A pedal robot hangs on two pins in a mount that stays in the test car; this part joins the mount's two side brackets, 250 mm apart, along the floor and keeps the robot's foot from swinging. Taking the front face of the robot's back plate as zero and heights from the floor, that plate's lower edge is at 16 mm. The base plate's underside is at 10 mm, and its rear corners are notched 18 mm in from each end, up to 11 mm ahead of zero. Each bracket has three holes for M4 screws into this part: one 5 mm ahead of zero at a height of 20 mm, and two 9 and 42 mm ahead at 5 mm. Under full braking the back plate pushes forward with 600 N at one end and 300 N at the other, yet the robot must come free when lifted 9 mm and drawn forward. The yearly need is 60.

The robot's foot needs something to push on that it can be lifted over. So the rail is a flat 9.5 mm bar, 0.5 mm under the base plate, with a horn at each end that stands up through the notch to 24 mm. Lifted 9 mm, the back plate's edge is at 25 mm and passes over.

Each horn is 10.7 mm long in the 11 mm gap, which leaves 0.15 mm on either side. A 1 mm chamfer on top leads the robot down. The 600 N acts about 10 mm above the bar, on a section 13 wide: 600 × 10 / (13 × 10.7² / 6) = 24 MPa, which is little for 6061-T6.

Rail and horns are milled in one piece from flat bar, so no joint between them carries the thrust. Three M4 threads in each end take the brackets' screws, one of them in the horn itself.

CAD program (build123d, mm):

```python
"""Floor rail. The horn at each end stands between the back plate and the notch in the base plate, and takes the brake's thrust.
With its two pins out, the unit lifts off the horns and comes away forward.
x is forward and y up, from an origin 93 ahead of the back plate's front face and 85 above the floor; z runs along the rail."""

from math import radians, sin, tan
from build123d import *

PITCH = {2.5: 0.45, 3: 0.5, 4: 0.7, 5: 0.8, 6: 1, 8: 1.25, 10: 1.5, 12: 1.75}
TAP_DRILL = {2.5: 2.05, 3: 2.5, 4: 3.3, 5: 4.2, 6: 5, 8: 6.8, 10: 8.5, 12: 10.2}
AXIS_Z = 85
WIDTH = 248
BACK_X = -93
SEAT_GAP = 1
FLOOR_SCREWS = [(-88, -65), (-84, -80), (-51, -80)]
FLOOR_RAIL_FRONT, FLOOR_RAIL_T = -43, 9.5  # the unit hangs 0.5 above this rail
HORN_FRONT = -82
HORN_TOP = -61
HORN_W = 13
HORN_PLAY = 0.15
HORN_LEAD_IN = 1
RAIL_L = WIDTH + 2 * SEAT_GAP


def above(points, z):
    return [Pos(x, y, z) for x, y in points]


def below(points, z=0):
    return [Pos(x, y, z) * Rot(180, 0, 0) for x, y in points]


def outline(*corners):
    """A face from corners (x, y) or (x, y, radius)."""
    points, runs = [Vector(c[:2]) for c in corners], []
    for k, (corner, p) in enumerate(zip(corners, points)):
        a, b = (points[k - 1] - p).normalized(), (points[(k + 1) % len(points)] - p).normalized()
        r, half = (corner[2] if len(corner) > 2 else 0), radians(a.get_angle(b)) / 2
        runs.append([p + a * r / tan(half), p + (a + b).normalized() * (r / sin(half) - r), p + b * r / tan(half)] if r else [p])
    arcs = [Edge.make_three_point_arc(*run) for run in runs if len(run) == 3]
    lines = [Edge.make_line(runs[k - 1][-1], run[0]) for k, run in enumerate(runs) if (runs[k - 1][-1] - run[0]).length > 1e-6]
    face = Face(Wire(arcs + lines))
    return face if face.normal_at().Z > 0 else -face


def drilled(places, d, depth):
    with Locations(*places):
        Cylinder(d / 2, depth, align=(Align.CENTER, Align.CENTER, Align.MAX), mode=Mode.SUBTRACT)


def tapped(places, size, depth, blind=True):
    drilled(places, size, depth)
    if blind:
        drilled(places, TAP_DRILL[size], depth + 2 * PITCH[size])


def block(x0, x1, y0, y1, z0, z1, r=0, mode=Mode.ADD):
    extrude(Pos(0, 0, z0) * outline((x0, y0, r), (x1, y0, r), (x1, y1, r), (x0, y1, r)), z1 - z0, dir=(0, 0, 1), mode=mode)


rear = BACK_X + HORN_PLAY
with BuildPart() as part:
    block(rear, FLOOR_RAIL_FRONT, -AXIS_Z, FLOOR_RAIL_T - AXIS_Z, 0, RAIL_L)
    for z in (0, RAIL_L - HORN_W):
        block(rear, HORN_FRONT - HORN_PLAY, -AXIS_Z, HORN_TOP, z, z + HORN_W)
    chamfer(part.edges().group_by(Axis.Y)[-1], HORN_LEAD_IN)
    tapped(below(FLOOR_SCREWS) + above(FLOOR_SCREWS, RAIL_L), 4, 9)

result = part.part
```
